Connects a vacuum gauge of 0.6 kg, hanging below, to a coating chamber at 1e-5 mbar. Heights are measured down from the underside of the chamber's floor plate.

- Plate: 20 mm thick, with a 24.25 mm hole. An O-ring lies in its underside, in a groove from 27 to 32.4 mm in diameter.
- On top, a nut M24 x 1.5, 10 mm high, draws the stub up against that seal.
- Gauge: standard KF25 flange, 40 mm across, recess 26.2 mm by 2.5 mm deep, 15° back, facing up.
- The KF25 clamp reaches 7.5 mm above the sealing face and must go on in any direction.
- In its way, a pump's clamp stands 25 mm from the stub's axis, down to 23 mm, and its screw head reaches 31 mm down.
- The passage should be as wide as the thread allows, so that the gauge follows the chamber.
- One per coater, 30 a year.

Stem, shoulder and flange share one axis, so the stub is turned from 304 bar in two chuckings. Being one piece, it has no joint of its own. Stainless gives a hard flange face and a clean bore for high vacuum.

A shoulder 36 mm across and 6 mm thick covers the O-ring's 32.4 mm groove and passes the pump's clamp by 7 mm. The M24 stem rises 31 mm: 20 through the plate, 10 through the nut and 1 to spare. Only its upper part is threaded, where the nut runs.

The bore is 18 mm. It leaves about 2 mm of wall under the thread, and I wouldn't go thinner where a nut pulls.

The flange face lies 42 mm below the plate. The gauge's clamp then begins at 42 - 7.5 = 34.5 mm, 3.5 mm below the pump's screw head, and can be turned any way. A stub 5 mm shorter would let them meet.

The model, in CadQuery:

```python
"""Gauge stub. Shoulder on z = 0, under the plate; a KF25 flange below"""

import math
import cadquery as cq


def tan(degrees):
    return math.tan(math.radians(degrees))


KF = {16: (30, 17.2, 20), 25: (40, 26.2, 28)}  # ISO-KF: flange, recess, tube
KF_RIM = 3
KF_RECESS = 2.5
KF_TAPER = 15
PLATE_T = 20
HOUSING_D = 36
HOUSING_THREAD = 24
GAUGE_STUB_L = 42
GAUGE_BORE = 18


def turned(*profile):
    """Revolves a profile of (diameter, z) about z."""
    points = [(d / 2, z) for d, z in profile]
    return cq.Workplane("XZ").polyline(points).close().revolve(360, (0, 0), (0, 1))


def kf_profile(size, bore, z=0, way=1):
    """A KF flange from its bore round to its tube, with the face at z and the tube up (1) or down (-1)."""
    flange, recess, tube = KF[size]
    back = KF_RIM + (flange - tube) / 2 * tan(KF_TAPER)
    steps = [(bore, KF_RECESS), (recess, KF_RECESS), (recess, 0), (flange, 0), (flange, KF_RIM), (tube, back)]
    return [(d, z + way * h) for d, h in steps]


stub = turned(
    *kf_profile(25, GAUGE_BORE, -GAUGE_STUB_L),
    (KF[25][2], -6),
    (HOUSING_D, -6),
    (HOUSING_D, 0),
    (HOUSING_THREAD, 0),
    (HOUSING_THREAD, PLATE_T + 10),
    (HOUSING_THREAD - 2, PLATE_T + 11),
    (GAUGE_BORE, PLATE_T + 11),
)

result = stub
```
